A servo reads its output angle from a magnet on the end of the shaft, and this part joins the two. The shaft ends in a stub, Ø1.97 and 1.6 long, below a shoulder. The magnet is a disc, Ø3 × 1.5, magnetised across its diameter. Its lower face has to sit 3.4 mm below that shoulder, square to the axis and centred, because a sensor chip waits 1 mm further down.

For repairs the shaft is drawn up through a bearing of 4 mm bore with the magnet still on it, so everything must pass. Loads are next to nothing: the shaft turns 100° each way at 857°/s, in constant vibration, from −20 to 65 °C. The part mustn't disturb the magnet's field. Quantity is 5,000 a year.

Steel would draw the field away from the chip, so the carrier is brass. C360 turns cleanly, and bore, magnet seat and outside come from one chucking, which keeps the magnet on the shaft's axis.

The outside is 3.9, leaving 0.05 a side in the bearing, and both ends have 0.15 chamfers so that they don't catch on the way through.

It is 3.1 long and butts against the shaft's shoulder, which sets its height. A 2.0 bore takes the stub with 0.03 for adhesive. From the other end a seat, 3.05 across and 1.2 deep, takes the magnet, which stands out 0.3 and so ends 3.4 below the shoulder. The step between the two bores stops the magnet 0.3 short of the stub, so the stub's length can't push it out of place. The wall round the magnet is 0.42.

The part in CadQuery (millimetres):

```python
"""Magnet carrier. z = 0 is its lower end, where the magnet goes in; the shaft's shoulder is at z = 3.1."""

import cadquery as cq

LEAD_IN = 0.3  # at the mouth of the stub's bore
FINE_LEAD_IN = 0.1  # where a wall or seat can spare no more, and the mating piece brings the rest
CARRIER_D, CARRIER_L, CARRIER_BORE, CARRIER_NOSE = 3.9, 3.1, 2, 0.15
MAGNET_SEAT_D = 3.05
MAGNET_SEAT_H = 1.2


carrier = (
    cq.Workplane("XY")
    .circle(CARRIER_D / 2)
    .extrude(CARRIER_L)
    .edges("%CIRCLE")
    .chamfer(CARRIER_NOSE)
    .faces(">Z")
    .workplane()
    .hole(CARRIER_BORE)
    .faces("<Z")
    .workplane()
    .hole(MAGNET_SEAT_D, MAGNET_SEAT_H)
)
carrier = carrier.faces(">Z").edges(cq.selectors.RadiusNthSelector(0)).chamfer(LEAD_IN)
carrier = carrier.faces("<Z").edges(cq.selectors.RadiusNthSelector(0)).chamfer(FINE_LEAD_IN)

result = carrier
```
